This part carries a glued rubber tyre, 160 mm inside and 58 mm wide, on each corner of a 63 kg outdoor robot (80 a year), and its hub also carries the bearing of a swinging track frame. Measured outward from the shaft collar on which it seats, the tyre spans −54 to +4 mm, a 55 × 72 × 9 mm bearing sits from 7.5 to 16.5, and the track's sprocket begins at 17; the shaft is 40 mm with two opposite 8 mm keys that start at 4. A fixed bearing housing of 69 mm diameter reaches in to −24 mm. Peak torque is 45 N m, and a bump can put 620 N on one corner.

The tyre has to sit over the fixed housing, so the wheel is a cup: a rim reaching inward from a web at its outer end. It is turned from 6061 billet and anodised against grit.

The rim is 160 mm across with a 2.5 mm wall, and the web is 4 mm thick. Six 36 mm holes in the web let mud out of the cup and save 66 g.

The hub is 17 mm long, from collar to sprocket. Outside, a 59 mm shoulder stops the bearing's inner ring at 7.5 mm, and the seat is 55.01 mm for a light press. Aluminium shrinks more than steel, and some 16 °C below the temperature of fitting the press is gone, so retaining compound holds the ring as well.

Two keyways are broached right through. At 45 N m each key pushes with 45 / 2 / 0.020 = 1,125 N. On about 9 × 3 mm of straight flank that is 42 MPa, well within the alloy. One key would double it.

The part in CadQuery (millimetres):

```python
"""Wheel. z points outward, and z = 184 is the face of the shaft's collar."""

import cadquery as cq

AXLE_BEARING = (40, 62, 12)
FLIPPER_BEARING = (55, 72, 9)
RING_TIGHT = 0.01
LEAD_IN = 0.5
WHEEL_Z = 184
WHEEL_SHOULDER = 59
RIM_D = 160
RIM_Z = (130, 188)
BELT_Z = 222
FLIPPER_BEARING_Z = 191.5
SPROCKET_W = 42
KEYWAY = (8, 23.3)  # width, the hub's depth from the axis; the 40 has an 8 x 7 key, smaller than the standard's 12 x 8

bore, hub_end = AXLE_BEARING[0], BELT_Z - SPROCKET_W / 2
journal = FLIPPER_BEARING[0] + RING_TIGHT  # for the 6811's inner ring

wheel = (
    cq.Workplane("XZ")
    .polyline([
        (bore / 2, WHEEL_Z),
        (RIM_D / 2 - 2.5, WHEEL_Z),
        (RIM_D / 2 - 2.5, RIM_Z[0]),
        (RIM_D / 2, RIM_Z[0]),
        (RIM_D / 2, RIM_Z[1]),
        (WHEEL_SHOULDER / 2, RIM_Z[1]),
        (WHEEL_SHOULDER / 2, FLIPPER_BEARING_Z),
        (journal / 2, FLIPPER_BEARING_Z),
        (journal / 2, hub_end),
        (bore / 2, hub_end),
    ])
    .close()
    .revolve(360, (0, 0), (0, 1))
)

# Lead-ins: both ends of the bore, both ends of the rim, the journal's end, the rim's inner edge
wheel = (
    wheel
    .edges(cq.selectors.RadiusNthSelector(0)).chamfer(LEAD_IN)
    .edges(cq.selectors.RadiusNthSelector(-1)).chamfer(LEAD_IN)
    .faces(">Z").edges(cq.selectors.RadiusNthSelector(-1)).chamfer(LEAD_IN)
    .faces("<Z").edges(cq.selectors.RadiusNthSelector(0)).chamfer(LEAD_IN)
)

# Openings in the web
openings = (
    cq.Workplane("XY", origin=(0, 0, WHEEL_Z))
    .polarArray(108 / 2, 30, 360, 6)
    .circle(36 / 2)
    .extrude(RIM_Z[1] - WHEEL_Z)
)

# Keyways on both sides of the bore
keyways = (
    cq.Workplane("XY", origin=(0, 0, WHEEL_Z))
    .rect(2 * KEYWAY[1], KEYWAY[0])
    .extrude(hub_end - WHEEL_Z)
)

result = wheel.cut(openings).cut(keyways)
```
